Each wheel arm of a 35 kg floor robot swings on one pin, and a second pin limits its swing. Both should be the same piece, 16,000 a year.

The pin crosses a bay between two upright 3 mm plates. Their outer faces are 46 mm apart and both have 8.25 mm holes in line. Between the plates it carries either the arm's 8.1 mm bore, which swings 13 degrees, or a rubber sleeve.

If the robot lands on one wheel, the pin sees 500 N at mid-span. It goes in from the wheel's side, where the tyre runs 4 mm from the plate. A dealer must be able to take it out with hand tools, indoors and years later.

At 16,000 a year a headed pin is formed faster than it could be turned, and no bar is wasted on the head. C10C is made for this; zinc plating keeps the pin removable.

The shank is 8 mm. With 500 N in the middle of 43 mm between plate centres, the moment is 5.4 N m and the stress 107 MPa.

The head is 12 mm across but only 2 mm thick, which leaves 2 mm to the tyre. At the far end a rolled groove, 7 mm across and 0.95 wide, takes a standard DIN 6799 clip that a screwdriver pushes off. The groove starts 46.3 mm from the head, so the pin has 0.3 mm of end play and never squeezes the plates. A tapered tip helps it find the second hole.

CAD program (CadQuery, mm):

```python
"""Arm pin."""

import cadquery as cq

CHASSIS_HALF = 174
CHEEK_X = 128
PIN_D = 8


def pin_profile(grip):
    """A headed pivot pin with the groove for a DIN 6799 clip."""
    r = PIN_D / 2
    return [(0, 2), (6, 2), (6, 0), (r, 0), (r, -grip), (3.5, -grip), (3.5, -grip - 0.95), (r, -grip - 0.95), (r, -grip - 2.5), (r - 0.5, -grip - 3.3), (0, -grip - 3.3)]


ARM_PIN_GRIP = CHASSIS_HALF - CHEEK_X + 0.3

result = (
    cq.Workplane("XZ")
    .polyline(pin_profile(ARM_PIN_GRIP))
    .close()
    .revolve(360, (0, 0, 0), (0, 1, 0))
    .faces(">Z")
    .edges()
    .fillet(0.5)
)
```
